On site, a fitter closes this piece round the end of a flat drop cable and slides it into a fibre plug. It must then hold the cable against 45 N.

Lengths run forward from its rear face, heights from the cable's axis, in mm. The cable is 2.0 wide and 3.0 high; its jacket ends at 5.0 and a 0.25 fibre runs on. The plug's channel is 6.0 wide, with its floor 2.6 below the axis, a cover 2.75 above and an end wall at 13.4. Seen from the rear, its right wall is open from the rear end to 4.4, from 0.9 above the axis up. Along its middle, from 6.0 on, stands a fibre guide 1.6 wide, whose end is the stop. Sprung catches 1.9 high, centred on the axis, reach in from both walls to 2.5 off centre, with their front faces sloping at 45 degrees from 8.0 at the tip to 8.5 at the wall. The cover bears on the rear face and takes the pull.

It is closed once, by fingers, without tools. We make 2,000,000 a year, for -40 to +85 C.

One piece that folds shut by hand points to PP, whose film hinge survives the fold. I mould it open: the hinge is 0.3 mm thick and 2.6 mm wide.

The cable lies on edge in a 2.2 mm channel. Each wall has five teeth that reach 0.25 mm into the jacket, with square faces against the pull and sloping tops that lead the cable in. Under load the jaws would splay, so the flap's hook closes over one jaw and latches on a barb, and two ties close over the other. PP still gives a little, so the grip needs a pull test.

Ahead of the end of the jacket a wall with a 1.0 mm slot passes only the fibre. Two prongs, 2.0 mm apart, straddle the guide, and their root meets its end. Each prong has a ramped nib in a pocket for the catch to drop behind. Closed, the gripper is 5.8 mm wide and 4.9 mm high, which fits the channel; only the folded hinge stands out further, to about 3.0 mm off centre, and the opening in the right wall passes it. A small tethered tab hangs beside it and must come off before the cover shuts.

CAD program (FreeCAD, mm):

```python
"""Cable gripper, as moulded, open.

The origin is the middle of the rear bottom edge: x runs forward along the cable, z up toward the open side.
The cable's axis, from which the brief gives heights, is at z = 2.6.
"""

import math

import FreeCAD as App
import Part
from FreeCAD import Vector

DRAFT, PLAY, WALL, EDGE = 0.5, 0.1, 0.8, 0.15  # play is a side
MARK, BARB = 0.1, 0.3  # half the depth of the tab's dimples; what a snap catches by
COATING_D = 0.25
CABLE_W = 2.0
CABLE_H = 3.0
GRIPPER_L, GRIPPER_W, GRIPPER_H, RIM_Z = 11.8, 5.8, 4.9, 4.1
RECESS_X, RECESS_L, RECESS_W = 0.6, 4.4, 4.3
ROOT_X, PRONG_GAP, TAPER_X, TAPER_R, TIP_Y, TIP_W = 6.0, 2.0, 9.8, 3.0, 1.4, 0.5
POCKET_X, POCKET_W, POCKET_Z, POCKET_DEPTH, NIB_X, NIB_L = 7.0, 2.2, 2.6, 0.9, 8.3, 2.0
FILM_T, FILM_W, FOLD_Y, FLAP_Y, FLAP_HOLE = 0.3, 2.6, 2.95, 3.5, 1.5
HOOK_L, HOOK_W, HOOK_T, EYE_W, EYE_L, EYE_Z = 4.8, 3.8, 0.7, 1.9, 1.4, 6.2
PACKER, PACKER_AT, PACKER_DROOP, DIMPLE_D, DIMPLE_PITCH = (3.8, 1.3, 1.5), (-2.6, -5.3), 9, 0.7, 1.3
TEETH, TOOTH_PITCH, TOOTH_L, TOOTH_LEAD, BITE, FIBRE_SLOT = 5, 0.8, 0.35, 0.5, 0.25, 1.0
BED_Z, TIE_Y, TIE_H = RIM_Z - CABLE_H, 1.8, 0.6
FLAP_X, HOOK_Y = RECESS_X + RECESS_L / 2, 2 * FOLD_Y + (RECESS_W + PLAY) / 2
FLOOR_X = -BED_Z - CABLE_H / 2  # height of the channel's floor from the cable's axis

X, Y, Z = Vector(1, 0, 0), Vector(0, 1, 0), Vector(0, 0, 1)


def span(middle, length):
    return middle - length / 2, middle + length / 2


def block(x, y, z):
    """A box between (from, to) on each axis; one number is a centred width."""
    spans = [v if isinstance(v, tuple) else span(0, v) for v in (x, y, z)]
    size = [abs(b - a) for a, b in spans]
    return Part.makeBox(*size, Vector(*[min(s) for s in spans]))


def prism(points, along):
    """A closed polygon, extruded."""
    return Part.Face(Part.makePolygon(points + points[:1])).extrude(along)


def mirrored(shape):
    return shape.mirror(Vector(0, 0, 0), Y)


def drafted(corners):
    """A full-height convex solid that narrows downward; corners are (x, y, radius), counterclockwise."""
    wires = []
    for z, inset in ((0, GRIPPER_H * math.tan(math.radians(DRAFT))), (GRIPPER_H, 0)):
        points = [Vector(x, y, z) for x, y, _ in corners]
        runs = []
        for k, (_, _, radius) in enumerate(corners):
            a = Z.cross(points[k] - points[k - 1]).normalize()  # inward normals of the two sides
            b = Z.cross(points[(k + 1) % len(points)] - points[k]).normalize()
            miter = (a + b) * (1 / (1 + a.dot(b)))
            if radius:
                centre, r = points[k] + miter * radius, radius - inset
                runs.append((centre - a * r, centre - (a + b).normalize() * r, centre - b * r))
            else:
                runs.append((points[k] + miter * inset,))
        edges = []
        for k, run in enumerate(runs):
            edges.append(Part.LineSegment(runs[k - 1][-1], run[0]).toShape())
            if len(run) == 3:
                edges.append(Part.Arc(*run).toShape())
        wires.append(Part.Wire(edges))
    return Part.makeLoft(wires, True, True)


def drafted_block(length, width):
    y0, y1 = span(0, width)
    return drafted([(0, y0, 0), (length, y0, 0), (length, y1, 0), (0, y1, 0)])


def gripper_channel():  # saw teeth that bite the jacket, and a slot that passes only the fibre
    wall, tip, end = CABLE_W / 2 + PLAY, CABLE_W / 2 - BITE, RECESS_X + RECESS_L
    tooth = ((-TOOTH_L, wall), (-PLAY / 2, tip), (0, tip), (0, wall))
    teeth = [(x + (k + 1) * TOOTH_PITCH, y) for k in range(TEETH) for x, y in tooth]
    outline = [(0, 0), (end, 0), (end, wall), *teeth[::-1], (0, wall)]
    channel = prism([Vector(x, y, BED_Z) for x, y in outline], Z * GRIPPER_H)
    # the teeth slope away at the top, and so lead the cable in
    profile = [(0, RIM_Z - TOOTH_LEAD), (tip, RIM_Z - TOOTH_LEAD), (wall, RIM_Z),
               (wall, BED_Z + GRIPPER_H), (0, BED_Z + GRIPPER_H)]
    lead = prism([Vector(0, y, z) for y, z in profile], X * end)
    slot = block((end, ROOT_X), FIBRE_SLOT, (-FLOOR_X - COATING_D, GRIPPER_H))
    side = channel.fuse(lead)
    return side.fuse(mirrored(side)).fuse(slot).removeSplitter()


def tie_seats():  # in the jaw, on both sides of the film hinge
    one, other = (
        block((FLAP_X + way * FILM_W / 2, FLAP_X + way * RECESS_L / 2),
              (-RECESS_W / 2 - PLAY, -TIE_Y), (RIM_Z - TIE_H - PLAY, RIM_Z))
        for way in (1, -1)
    )
    return one.fuse(other)


half, gap, recess, end = GRIPPER_W / 2, PRONG_GAP / 2, RECESS_W / 2, RECESS_X + RECESS_L
back, floor = RIM_Z - WALL, GRIPPER_W / 2 - POCKET_DEPTH

# rear flange, spine and two prongs, all drafted down from the top
flange = drafted_block(RECESS_X, GRIPPER_W)
spine = drafted_block(ROOT_X, RECESS_W)
prong = drafted([(end, gap, 0), (TAPER_X, gap, TAPER_R), (GRIPPER_L, TIP_Y, 0), (GRIPPER_L, TIP_Y + TIP_W, 0),
                 (TAPER_X, half, TAPER_R), (end, half, 0)])
gripper = spine.fuse(flange).fuse(prong).fuse(mirrored(prong)).removeSplitter()

gripper = (
    gripper.cut(block((RECESS_X, end), GRIPPER_W, (RIM_Z, GRIPPER_H)))
    .cut(gripper_channel())
    .cut(tie_seats())
)

for way in (1, -1):  # a pocket with a ramped nib in each prong
    gripper = gripper.cut(block((POCKET_X, GRIPPER_L), (way * floor, way * half), span(POCKET_Z, POCKET_W)))
outline = [(NIB_X, floor), (NIB_X + NIB_L, floor), (NIB_X + 2 * EDGE, half - PLAY), (NIB_X, half - PLAY)]
nib = prism([Vector(x, y, POCKET_Z - WALL / 2) for x, y in outline], Z * WALL)
gripper = gripper.fuse(nib).fuse(mirrored(nib))

gripper = gripper.fuse(block(span(FLAP_X, FILM_W), (-FLAP_Y, PLAY - recess), (RIM_Z - FILM_T, RIM_Z)))  # film hinge
flap = block(span(FLAP_X, RECESS_L - 2 * PLAY), (-HOOK_Y, -FLAP_Y), (back, RIM_Z)).cut(
    Part.makeCylinder(FLAP_HOLE / 2, WALL, Vector(FLAP_X, -(FLAP_Y + HOOK_Y) / 2, back))
)
gripper = gripper.fuse(flap)

for way in (1, -1):  # two ties close over the near jaw, and the hook over the far one, so the jaws can't splay
    y = TIE_Y + PLAY / 2 - 2 * FOLD_Y
    x0, x1 = span(FLAP_X + way * (FILM_W + RECESS_L) / 4, (RECESS_L - FILM_W) / 2 - 2 * PLAY)
    profile = [(y, 0), (-FLAP_Y, 0), (-FLAP_Y, TIE_H), (y + 2 * PLAY, TIE_H), (y, TIE_H / 2)]
    tie = prism([Vector(x0, v, RIM_Z + w) for v, w in profile], X * (x1 - x0))
    gripper = gripper.fuse(tie)

# the flap's hook
hook = block(span(FLAP_X, HOOK_W), (-HOOK_Y - HOOK_T, -HOOK_Y), (back, back + HOOK_L))
hook = hook.makeFillet(0.2, [e for e in hook.Edges if abs(e.tangentAt(e.FirstParameter).y) > 0.9])
hook = hook.cut(block(span(FLAP_X, EYE_W), (-HOOK_Y - HOOK_T, -HOOK_Y), span(EYE_Z, EYE_L)))
front = min(hook.Faces, key=lambda face: face.CenterOfMass.y)
hook = hook.makeFillet(EDGE, front.Edges)
gripper = gripper.fuse(hook)

z0, z1 = span(2 * RIM_Z - EYE_Z, EYE_L - 3 * PLAY)
x0, x1 = span(FLAP_X, EYE_W - 2 * PLAY)
profile = [(recess - PLAY, z0), (recess + BARB + PLAY, z0),
           (recess + BARB + PLAY, z0 + 2 * EDGE), (recess - PLAY, z1 + PLAY)]
barb = prism([Vector(x0, y, z) for y, z in profile], X * (x1 - x0))  # barb for the hook's eye
gripper = gripper.fuse(barb)

# tethered tab
packer = block(PACKER[0], PACKER[1], (0, PACKER[2])).fuse(
    block((0, RECESS_X - PACKER_AT[0] + FILM_T), WALL, (WALL - FILM_T, WALL))
)
for k in (-1, 0, 1):
    packer = packer.cut(Part.makeCylinder(DIMPLE_D / 2, 2 * MARK, Vector(k * DIMPLE_PITCH, 0, 0)))
packer = packer.rotated(Vector(0, 0, 0), Z, -PACKER_DROOP).translated(Vector(*PACKER_AT, back))

result = gripper.fuse(packer).removeSplitter()
Part.show(result)
```
